- Front support roller of a 2.5 kg robot vacuum. It rolls at 0.3 m/s, about 290 rpm, in a fork that swivels on an upright stem 6 mm ahead of the roller's pin, and is dragged round with the fork whenever the robot starts to turn on the spot.
- Turns on a fixed 3 mm steel pin, 10 mm above the floor.
- The fork's cheeks stand 18.6 mm apart.
- Carries at most about 8 N in use, and 25 N when the robot is set down on its nose.
- Runs dry, in grit and hair; owners pull it out to clean it.
- Must not scratch wooden floors.

Turning on the spot is the hard part: a straight cylinder would scrub along its whole length. I make the roller a barrel, 20 mm across in the middle and 15 mm at the ends, so it touches a hard floor only near its middle and keeps its end corners off the wood.

Its length of 18 mm leaves 0.6 mm between the cheeks. The 3.2 mm bore is its own bearing. At 25 N the pressure over its straight 12 mm is 25 / (3 × 12) = 0.7 MPa, low enough for acetal to run dry on steel, so no ball bearing is there to clog with grit. The bore flares over its last 3 mm at each end, which helps the owner to put the pin back.

It is injection-moulded. A solid barrel would sink as it cools, so I core a ring from each end and leave a hub 6.2 mm across, a rim, and a 2 mm web in the middle.

The model, in build123d:

```python
"""Caster roller. The pin's axis is z, level in the robot; the origin is in the roller's middle, 10 mm above the floor."""

from build123d import *

DRAFT = 0.55
CASTER_R = 10


def discs(d, places=((0, 0),)):
    with BuildSketch() as sketch:
        with Locations(*places):
            Circle(d / 2)
    return sketch.sketch


def drafted(sketch, z0, z1, angle=DRAFT, plane=Plane.XY):
    """The sketch, drawn at z0 and narrowing toward z1."""
    solids = []
    for face in sketch.faces():
        solid = Solid.extrude(Pos(0, 0, z0) * face, (0, 0, z1 - z0))
        if angle:
            walls = [f for f in solid.faces() if abs(f.normal_at().Z) < 0.5]
            solid = solid.draft(walls, Plane((0, 0, z0), z_dir=(0, 0, z1 - z0)), angle)
        solids.append(plane.location * solid)
    return solids


def sink(sketch, z0, z1, angle=DRAFT, plane=Plane.XY):
    add(drafted(sketch, z0, z1, angle, plane), mode=Mode.SUBTRACT)


def pierce(sketch, z0, z1, plane=Plane.XY):
    sink(sketch, z0, z1, 0, plane)


half = 9
with BuildPart() as roller:
    with BuildSketch(Plane.XZ):
        with BuildLine():
            ThreePointArc((CASTER_R - 2.5, -half), (CASTER_R, 0), (CASTER_R - 2.5, half))
            Polyline((CASTER_R - 2.5, half), (0, half), (0, -half), (CASTER_R - 2.5, -half))
        make_face()
    revolve(axis=Axis.Z)
    for way in (1, -1):
        sink(discs(12.4) - discs(6.2), way * half, way * 1, 1)
        sink(discs(3.2), way * (half - 3), way * half, -3)
    pierce(discs(3.2), -half, half)

result = roller.part
```
